We need 3,000 a year of the upper tray of a microplate holder, lifted on and off by hand and shaken with 100 N sideways. Heights in millimetres from the lower tray's two guide-pin shoulders.

- Pins: 7 thick, 13 high, at (0, ±60).
- Lower plates' tops: 2.35; leave 0.5 for film.
- Upper plates: 127.76 x 85.48, centred at (±73.4, ±55), floor at 9.7, flanges 2.41 to 7.62, pushed inward with 30 N.
- M4 thumb screws at (±109.5, 0), clamping onto brass heads at 0.7; each keeps a 5 mm O-ring below the tray's hole.
- Central knob: underside at 21.7, 8 mm stem, 3 mm ears 13.6 across at 7.8, quarter turn, rises 1.3 when open. Its 17 mm spring needs 9 of height and gives 31 N.
- Lower turret: 22 across, top at 5.3.
- Rubber corners centred at x ±137, y ±14.2 and ±95.8, L-slots 10.6 a side, up to 14.2; rods at x ±141.3, height 17.9.
- Lower tray's rubber corners: at the same x and y, tops at 0.

The spring's 31 N has to reach the pins, so two hollow props, 10 mm across at the top, slip over them with 0.3 mm of play and stand on their shoulders. The spring sits in a 17.6 mm cup in the hub. The skirt below it stands 0.7 mm above the turret, and I expect the hub to sag about 0.5 mm, so the props take the load and not the hub. Under the cup the ears run between stops and click into a notch when the knob is open.

At each screw a spacer reaches down to the brass. Its 4.5 mm hole stops the 5 mm O-ring, so the screw stays with the tray.

I mould it in PC-ABS with 1.6 mm walls and a 1.4 mm floor over 1 mm ribs. The underside lies 1.35 mm above the lower plates. Lips 60 mm long, leaning at 5 degrees, wedge the flanges down, and windows below them let the mould open without slides. Raised arrows and padlocks show which way to turn the knob.

The model, in build123d:

```python
"""Stacking tray. Heights count from its lower rim, 3.7 above the guide pins' shoulders.

Only KNOB_Z, CAM_Z and TURRET_Z count from the lower tray's rim, which lies TIER further down.
"""

import functools
import math
from build123d import *

DRAFT, FINE_DRAFT, SHUT_OFF = 1, 0.5, 3
WALL, FLOOR_T, RIB, FIT = 1.6, 1.4, 1, 0.05
ROOT_R, CELL_R = 0.5, 0.7  # radii at the roots of ribs and walls, and in the upright corners between them


def lean(height, angle=DRAFT):
    """How far a drafted face draws back over its height."""
    return height * math.tan(math.radians(angle))


PLATE_L = 127.76
FLANGE_H = 6.1
SHORT_FLANGE, TALL_FLANGE, FLANGE_TOL = 2.41, 7.62, 0.38  # the standard's other two flanges, and its tolerance on their heights
TIER, TRAY_H, FLOOR = 21.7, 17, 6
HALF_L, HALF_W, ROW = 128.4, 102.5, 55
NEST_W = 86
SPINE_W, HUB_D, NEST_R = 18.6, 28.6, 1.5
FLOOR_R = 0.35  # along both long sides of a pocket's floor; the plate's flange stays clear of it
EDGE_R, LEAD_IN = 2.4, 0.6
SCALLOP_R, SCALLOP_Z, SCALLOP_BLEND = 35, 6.5, 3
SCALLOP_L = 2 * math.sqrt(SCALLOP_R ** 2 - (SCALLOP_Z + SCALLOP_R - TRAY_H) ** 2)
LEDGE_H, BRIDGE_H, BRIDGE_W = 7.5, 12.3, 4.6
END_X, END_WALL, END_L = 143.8, 2.4, 68.4
LIP_L, LIP_ANGLE, LIP_SLOT = 60, 5, 2.4  # each lip leans out over a flange of any height, above a window in the floor
RIB_X, RIB_Y, WALL_SLOT = (58, 109.5), 38, 1.5  # underside ribs, and the slot that cores out a long wall
MARK_H, MARK_LINE = 0.5, 1
LOCK_X, LOCK_W, LOCK_H, LOCK_EYE, SHACKLE_W, SHACKLE_H = 22.5, 5, 4.2, 1.6, 3, 2.5
ARROW, ARROW_HEAD, ARROW_TILT = ((31.5, 0), (30.5, 3.3), (28.8, 5.8)), 2.8, 10
NEST_X = SPINE_W / 2 - lean(FLOOR)
LIP_Z = FLOOR + TALL_FLANGE + LEAD_IN
LIP_X = NEST_X + lean(LIP_Z - FLOOR - SHORT_FLANGE, LIP_ANGLE)
LIP_ROOT = (NEST_X - lean(1, LIP_ANGLE), FLOOR + SHORT_FLANGE - 1)
MEDIUM_X = NEST_X + lean(FLANGE_H - SHORT_FLANGE, LIP_ANGLE)
SHORT_X = MEDIUM_X - 0.1  # the lip stands nearly upright between these two flanges, so that the rubber corners' pads press on both alike
LIP_FACE = (LIP_ROOT, *((SHORT_X + lean(dz, LIP_ANGLE), FLOOR + SHORT_FLANGE + dz) for dz in (-FLANGE_TOL, FLANGE_TOL)),
            (MEDIUM_X - lean(FLANGE_TOL, LIP_ANGLE), FLOOR + FLANGE_H - FLANGE_TOL), (LIP_X, LIP_Z))
COLUMN = MEDIUM_X + PLATE_L / 2
CHANNEL_W = 2 * ROW - NEST_W
CORNER_X = 137
CORNER_Y = 40.8
CORNER_DROP = 4
SEAT_R = 5.8
PEG_WALL = 1.6
PEG_LEG = 4.8
PEG_H = 10.5
PEG_BARB = 0.8
PEG_BARB_Z = 8
TOE, TOE_L = (-3.5, 4), 6  # the stacking tray's toes press 0.3 into the crests of the lower corners
ROD_D = 4.5
ROD_Z = 14.2
BUMPER_X = END_X - END_WALL + lean(FLOOR)
KNOB_GAP = 1
STEM_D = 8
LUG_D, LUG_SPAN, LUG_DROP, EAR_DROP = 3, 13.6, 21.3, 13.9  # lugs lock under the base's turret, ears hold the knob in its tray
STEM_PLAY = 0.15
KEY_R = 7.4
CUP_D, CUP_Z, GUIDE_D, GUIDE_Z = 17.6, 9, 12, 16
KNOB_RISE = 1.3
DETENT = 0.5
NOTCH, NOTCH_ANGLE, EAR_PLAY, STOP_BORE, ENTRY = 0.4, 30, 0.05, 11, 135  # open detent, stops and keyhole for the ears
HUB_STOP_GAP = 0.7
KNOB_Z = TIER + TRAY_H + KNOB_GAP
EAR_Z = TRAY_H + KNOB_GAP - EAR_DROP + LUG_D / 2
CAM_Z = KNOB_Z - LUG_DROP + LUG_D / 2
TURRET_Z = CAM_Z + KNOB_RISE + DETENT + WALL
PROP_Y, PROP_D, PROP_DROP = 60, 10, 3.7
PIN_D = 7
PIN_PLAY = 0.3
SCREW_X = RIB_X[-1]
SCREW_HOLE = 4.5
SPACER_D = 9.5
SPACER_BORE = 5.5
SPACER_DROP = 3
SPACER_TOP = 5
PILOT_BOSS = 7.2
HUB_BORE, RIB_BORE, CHANNEL_BORE = HUB_D - 2 * WALL, SPINE_W - 2 * WALL, CHANNEL_W - 2 * WALL
FOOT_SCREWS = [(i * x, j * y) for x, y in ((RIB_X[0], (CHANNEL_BORE + PILOT_BOSS) / 2), ((RIB_BORE + PILOT_BOSS) / 2, RIB_Y))
               for i in (-1, 1) for j in (-1, 1)]


def quarter(radius, leg_x=TIER, leg_y=TIER):
    """A plan with one corner rounded about the origin, and legs that reach back from there."""
    with BuildSketch() as plan:
        with Locations((-leg_x, -leg_y)):
            Rectangle(leg_x + radius, leg_y + radius, align=Align.MIN)
        fillet(plan.vertices().sort_by(Axis((0, 0, 0), (1, 1, 0)))[-1], radius)
    return plan.sketch


def outline(inset=0):
    """The tray's plan: a deck with four tongues that carry the corners."""
    with BuildSketch() as plan:
        Rectangle(2 * (HALF_L - inset), 2 * (HALF_W - inset))
        with GridLocations(0, 2 * ROW, 1, 2):
            RectangleRounded(2 * (CORNER_X + SEAT_R - inset), 2 * (CORNER_Y + SEAT_R - inset), SEAT_R - inset)
    return plan.sketch


def peg(grip=0):
    """The angled peg that a corner is pushed over, with a barb on its inner face. The corner's slot is narrower by grip."""
    face = SEAT_R - PEG_WALL + grip
    with BuildPart() as part:
        with BuildSketch():
            add(quarter(SEAT_R, PEG_LEG, PEG_LEG))
            add(quarter(face), mode=Mode.SUBTRACT)
        extrude(amount=PEG_H)
        draft(part.faces().filter_by(Axis.Z, reverse=True), Plane.XY, DRAFT)
        with BuildSketch(Plane.XZ.offset(1)):
            x = face + lean(PEG_BARB_Z)
            Polygon((x - PEG_BARB, PEG_BARB_Z), (x + LEAD_IN, PEG_BARB_Z), (x + LEAD_IN, PEG_H), (face + lean(PEG_H), PEG_H), (x - PEG_BARB, PEG_BARB_Z + LEAD_IN), align=None)
        extrude(amount=PEG_LEG - 2)
    return part.part


def barb_window():
    """The room under a peg's barb, open to the underside."""
    face = SEAT_R - PEG_WALL
    with BuildPart() as part:
        with BuildSketch(Plane.XZ.offset(1)):
            x = face + lean(PEG_BARB_Z)
            Polygon((face - 2 * PEG_BARB - LEAD_IN, 0), (face, 0), (x, PEG_BARB_Z), (x - 2 * PEG_BARB, PEG_BARB_Z), align=None)
        extrude(amount=PEG_LEG - 2)
        draft(part.faces().filter_by(Axis.Y), Plane.XY.offset(PEG_BARB_Z), SHUT_OFF)
    return part.part


def fourfold(shape):
    """A feature of one pocket, repeated in all four."""
    pair = [shape, shape.mirror(Plane.YZ)]
    return pair + [one.mirror(Plane.XZ) for one in pair]


def at_corners(shape):
    """A feature of one corner, repeated at all eight."""
    return fourfold(Pos(CORNER_X, ROW + CORNER_Y) * shape) + fourfold(Pos(CORNER_X, ROW - CORNER_Y) * shape.mirror(Plane.XZ))


def along_lips(gap, *points):
    """A section in x and z, drawn along each of the four lips, with a gap where a screw boss lies beneath. Its ends lean as shut-offs."""
    with BuildPart() as part:
        with BuildSketch(Plane.XZ.offset(ROW)):
            Polygon(*points, align=None)
        extrude(amount=LIP_L / 2, both=True)
        if gap:
            with Locations((0, -RIB_Y)):
                Box(2 * TIER, gap, 2 * TIER, mode=Mode.SUBTRACT)
    lengths = [length.draft(length.faces().filter_by(Axis.Y), Plane.XY.offset(TRAY_H), SHUT_OFF) for length in part.solids()]
    return [one for length in lengths for one in fourfold(length)]


def windows(gap):
    """The room under the lips and under the pegs' barbs, open to the underside."""
    x = LIP_ROOT[0] - lean(LIP_ROOT[1], FINE_DRAFT)
    lips = along_lips(gap, (x, 0), (x + LIP_SLOT, 0), (x + LIP_SLOT - lean(LIP_Z, SHUT_OFF), LIP_Z), *reversed(LIP_FACE))
    return lips + at_corners(barb_window())


def crest(part):
    """The edges along the tops of the walls."""
    return [e for e in part.edges() if min(v.Z for v in e.vertices()) > FLOOR + 0.1 and abs(e.center().X) < HALF_L - 1]


def on_floor(part, axis):
    """The edges that run along an axis at the level of the pockets' floors."""
    return part.edges().filter_by(axis).filter_by_position(Axis.Z, FLOOR - FIT, FLOOR + FIT)


@functools.cache
def walls():
    """Floor, long walls, middle rib and hub."""
    with BuildPart() as part:
        with BuildSketch() as plan:
            Rectangle(2 * HALF_L, 2 * HALF_W)
            Rectangle(2 * HALF_L, 2 * ROW + NEST_W, mode=Mode.SUBTRACT)
            Rectangle(SPINE_W, 2 * HALF_W)
            Circle(HUB_D / 2)
            fillet([v for v in plan.vertices() if abs(v.X) < HUB_D and abs(v.Y) < HALF_W - 1 and abs(v.Y) > 1], NEST_R)
        extrude(amount=TRAY_H, taper=DRAFT)
        # finger scallops
        with BuildSketch(Plane.XZ) as scallops:
            with Locations((0, TRAY_H)):
                Rectangle(2 * END_X, TIER, align=(Align.CENTER, Align.MIN))
            with Locations((-COLUMN, SCALLOP_Z + SCALLOP_R), (COLUMN, SCALLOP_Z + SCALLOP_R)):
                Circle(SCALLOP_R)
            fillet([v for v in scallops.vertices() if abs(v.Y - TRAY_H) < 0.01 and abs(v.X) < HALF_L], SCALLOP_BLEND)
        extrude(amount=HALF_W, both=True, mode=Mode.SUBTRACT)
        fillet([e for e in crest(part) if max(abs(v.Y) for v in e.vertices()) < ROW + NEST_W / 2 + LEAD_IN], LEAD_IN)
        extrude(outline(), amount=FLOOR, taper=DRAFT)
        fillet([e for e in crest(part) if abs(e.center().Y) > HALF_W - 1], EDGE_R)
    return part.part


def ledge(length, height):
    """A length of the channel or a bridge, with a lead-in toward each pocket."""
    with BuildPart() as part:
        with BuildSketch():
            Rectangle(length, CHANNEL_W)
        extrude(amount=height, taper=DRAFT)
        chamfer(part.edges().group_by(Axis.Z)[-1].filter_by(Axis.X), LEAD_IN)
    return part.part


def cove():
    """The rounded root of a long wall; it runs on under the scallop."""
    y, height, start = ROW + NEST_W / 2 + lean(FLOOR), FLOOR_R + FIT, SPINE_W / 2 + 2 * NEST_R
    with BuildPart() as part:
        with BuildSketch(Plane.YZ.offset(start).shift_origin((start, y, FLOOR))) as section:
            Polygon((-1, -1), (1, -1), (1, height), (lean(height), height), (0, 0), (-1, 0), align=None)
            fillet(section.vertices().sort_by_distance((0, 0))[0], FLOOR_R)
        extrude(amount=HALF_L - LEAD_IN - start)
    return part.part


def tray(channel_h, lip_gap=0):
    """What both trays share, before they are cored out."""
    with BuildPart() as part:
        add(walls())
        add(ledge(2 * HALF_L, channel_h))
        if channel_h < BRIDGE_H:
            with GridLocations(2 * HALF_L - BRIDGE_W, 0, 2, 1):
                add(ledge(BRIDGE_W, BRIDGE_H))
        # end walls under the rods, and pegs for the corners
        with BuildSketch():
            with GridLocations(2 * END_X - END_WALL, 2 * ROW, 2, 2):
                Rectangle(END_WALL, END_L)
        extrude(amount=ROD_Z - ROD_D / 2, taper=DRAFT)
        add(at_corners(peg()))
        # rounded roots of the end walls, the channel and the long walls
        fillet([e for e in on_floor(part, Axis.Y) if abs(abs(e.center().X) - BUMPER_X) < FIT and e.length > END_L / 2], ROOT_R)
        fillet([e for e in on_floor(part, Axis.X) if abs(e.center().Y) < CHANNEL_W and e.length > HALF_L / 2], FLOOR_R)
        add(fourfold(cove()))
        # lips that wedge the plates' flanges down
        add(along_lips(lip_gap, (0, LIP_ROOT[1]), *LIP_FACE, (LIP_X - LEAD_IN / 2, TRAY_H), (0, TRAY_H)))
        add(windows(lip_gap), mode=Mode.SUBTRACT)
    return part.part


def braces():
    """Plan of the base tray's screw bosses, and of the ribs that run from the outer ones to its corners."""
    boss = Vector(FOOT_SCREWS[3])
    slant = math.degrees(math.atan2(ROW + CORNER_Y - boss.Y, HALF_L - boss.X))
    with BuildSketch() as plan:
        with Locations(Location(boss, slant)):
            Rectangle(HALF_L, RIB, align=(Align.MIN, Align.CENTER))
        mirror(about=Plane.XZ)
        mirror(about=Plane.YZ)
        with Locations(FOOT_SCREWS):
            Circle(PILOT_BOSS / 2)
    return plan.sketch


def cell(plan, z0, z1):
    """A drafted hollow from z0 up to z1, rounded in its corners and at its ceiling."""
    with BuildPart() as part:
        with BuildSketch(Plane.XY.offset(z0)):
            add(plan)
            offset(amount=-CELL_R)
            offset(amount=CELL_R)
        extrude(amount=z1 - z0, taper=FINE_DRAFT)
        fillet(part.edges().group_by(Axis.Z)[-1], ROOT_R)
    return part.part


def hollows(channel_h, keel=0):
    """The cells between the ribs: under the pockets, the channel, the middle rib and the long walls. A keel deepens and braces them."""
    with BuildSketch() as ribs:
        with Locations([(side * x, 0) for x in RIB_X for side in (1, -1)]):
            Rectangle(RIB, 2 * HALF_W)
        with GridLocations(0, 2 * RIB_Y, 1, 2):
            Rectangle(2 * END_X, RIB)
        with GridLocations(SCREW_X + HALF_L, 0, 2, 1):
            Rectangle(HALF_L - SCREW_X, RIB)
        Circle(HUB_BORE / 2 + RIB)
    with BuildSketch() as pockets:
        add(outline(WALL))
        Rectangle(RIB_BORE + 2 * RIB, 2 * HALF_W, mode=Mode.SUBTRACT)
        Rectangle(2 * END_X, CHANNEL_BORE + 2 * RIB, mode=Mode.SUBTRACT)
        add(ribs.sketch, mode=Mode.SUBTRACT)
        if keel:
            add(braces(), mode=Mode.SUBTRACT)
    with BuildSketch() as channel:
        Rectangle(2 * (HALF_L - WALL), CHANNEL_BORE)
        Rectangle(RIB_BORE + 2 * RIB, CHANNEL_W, mode=Mode.SUBTRACT)
        add(ribs.sketch, mode=Mode.SUBTRACT)
    with BuildSketch() as spine:
        Rectangle(RIB_BORE, 2 * (HALF_W - WALL))
        add(ribs.sketch, mode=Mode.SUBTRACT)
        Circle(HUB_BORE / 2)
    with BuildSketch() as long_walls:
        Rectangle(2 * (HALF_L - WALL), 2 * (HALF_W - WALL))
        Rectangle(2 * HALF_L, 2 * (HALF_W - WALL - WALL_SLOT - lean(keel, FINE_DRAFT)), mode=Mode.SUBTRACT)
        Rectangle(RIB_BORE + 2 * RIB, 2 * HALF_W, mode=Mode.SUBTRACT)
        with GridLocations(2 * COLUMN, 0, 2, 1):
            Rectangle(SCALLOP_L + WALL, 2 * HALF_W, mode=Mode.SUBTRACT)
        add(ribs.sketch, mode=Mode.SUBTRACT)
    ceilings = {pockets: FLOOR - FLOOR_T, channel: channel_h - WALL, spine: TRAY_H - WALL, long_walls: TRAY_H - EDGE_R}
    return [cell(face, -keel, ceiling) for plan, ceiling in ceilings.items() for face in plan.faces()]


def turned(*points):
    """A solid of revolution about z from (radius, height) points."""
    with BuildPart() as part:
        with BuildSketch(Plane.XZ):
            Polygon(*points, align=None)
        revolve(axis=Axis.Z)
    return part.part


def post(d, z0, z1, angle=DRAFT):
    """A drafted round post or hole that is d across at z0 and narrows toward z1."""
    return turned((0, z0), (d / 2, z0), (d / 2 - lean(abs(z1 - z0), angle), z1), (0, z1))


def keyhole(play, z0, z1, angle=FINE_DRAFT):
    """Passes the knob's stem and lugs, with that play at z0; it opens toward z1."""
    with BuildPart() as part:
        with BuildSketch(Plane.XY.offset(z0)):
            Circle(KEY_R)
            Rectangle(2 * KEY_R, LUG_D + 2 * play, mode=Mode.INTERSECT)
            Circle(STEM_D / 2 + play)
        extrude(amount=z1 - z0)
        draft(part.faces().filter_by(Axis.Z, reverse=True), Plane.XY.offset(z0), math.copysign(angle, z0 - z1))
    return part.part


def ear_keyhole():
    return Rot(0, 0, ENTRY) * keyhole(STEM_PLAY, EAR_Z + KNOB_RISE - NOTCH, TRAY_H)


body, cells = tray(LEDGE_H), hollows(LEDGE_H)
skirt_z, stop_z, track_z = TURRET_Z + HUB_STOP_GAP - TIER, EAR_Z + FIT, EAR_Z + KNOB_RISE - NOTCH
with BuildPart() as toe:
    with BuildSketch(Plane.XY.offset(FLOOR - FLOOR_T)), Locations(TOE):
        Rectangle(TOE_L, WALL)
    extrude(amount=FLOOR_T - FLOOR - CORNER_DROP, taper=FINE_DRAFT)
with BuildPart() as part:
    add(body)
    add(cells, mode=Mode.SUBTRACT)
    add(at_corners(toe.part))
    # the knob's spring draws two props onto the guide pins' shoulders
    with GridLocations(0, 2 * PROP_Y, 1, 2):
        add(post(PROP_D, TRAY_H - WALL, -PROP_DROP, FINE_DRAFT))
        add(post(PIN_D + PIN_PLAY, -PROP_DROP, TRAY_H - WALL, FINE_DRAFT), mode=Mode.SUBTRACT)
    # spring cup, with a skirt that lands on the turret if the hub is leant on, and stem guide
    add(post(CUP_D + 2 * WALL, TRAY_H - WALL, skirt_z, FINE_DRAFT))
    add(post(CUP_D, skirt_z, stop_z - KNOB_GAP - NOTCH), mode=Mode.SUBTRACT)
    add(post(CUP_D, TRAY_H, CUP_Z, FINE_DRAFT), mode=Mode.SUBTRACT)
    add(post(GUIDE_D, CUP_Z, GUIDE_Z))
    # under the cup each ear runs in a track between two stops, and clicks into a notch at the open end
    with BuildSketch(Plane.XY.offset(skirt_z)):
        with PolarLocations(0, 2), Locations((-LUG_D / 2 - EAR_PLAY,) * 2):
            Rectangle(CUP_D, CUP_D, align=Align.MIN)
        with Locations(Rot(0, 0, ENTRY)):
            Rectangle(CUP_D, LUG_D + 2 * STEM_PLAY)
        Circle(KEY_R, mode=Mode.INTERSECT)
        Circle(STOP_BORE / 2)
    extrude(amount=track_z - skirt_z, mode=Mode.SUBTRACT)
    # with the knob pushed down, the ears pass under the shut end's stops on their way from the keyhole
    with BuildSketch(Plane.XY.offset(skirt_z)):
        with PolarLocations(0, 2):
            Polygon((0, 0), (0, CUP_D), Vector(CUP_D, 0).rotate(Axis.Z, ENTRY), align=None)
        Circle(KEY_R, mode=Mode.INTERSECT)
    extrude(amount=stop_z - skirt_z, mode=Mode.SUBTRACT)
    with BuildSketch(Plane.YZ):
        depth = NOTCH + LUG_D / 2 * (1 / math.cos(math.radians(NOTCH_ANGLE)) - 1)
        half = depth / math.tan(math.radians(NOTCH_ANGLE))
        Polygon((-half, track_z), (half, track_z), (0, track_z + depth), align=None)
    extrude(amount=LUG_SPAN / 2 + 2 * STEM_PLAY, both=True, mode=Mode.SUBTRACT)
    add(ear_keyhole(), mode=Mode.SUBTRACT)
    # spacers round the thumb screws
    with GridLocations(2 * SCREW_X, 0, 2, 1):
        add(post(SPACER_D, LEDGE_H - WALL, -SPACER_DROP, FINE_DRAFT))
        add(post(SPACER_BORE, -SPACER_DROP, SPACER_TOP, FINE_DRAFT), mode=Mode.SUBTRACT)
        add(post(SCREW_HOLE, 0, LEDGE_H, 0), mode=Mode.SUBTRACT)
    # raised arrows, with a shut padlock on the right and an open one on the left
    with BuildSketch(Plane.XY.offset(LEDGE_H)):
        SlotArc(Edge.make_three_point_arc(*ARROW), MARK_LINE)
        with Locations(ARROW[-1]):
            RegularPolygon(ARROW_HEAD, 3, rotation=ARROW_TILT)
        with Locations((LOCK_X, LOCK_H / 2)):
            Rectangle(LOCK_W, LOCK_H)
            Circle(LOCK_EYE / 2, mode=Mode.SUBTRACT)
        mirror(about=Plane.YZ)
        for x, gape in ((LOCK_X, 0), (SHACKLE_W - LOCK_X, MARK_LINE)):
            bow = (x - SHACKLE_W / 2, LOCK_H), (x, LOCK_H + SHACKLE_H), (x + SHACKLE_W / 2, LOCK_H + gape)
            SlotArc(Edge.make_three_point_arc(*bow), MARK_LINE)
    extrude(amount=MARK_H)

result = part.part
```
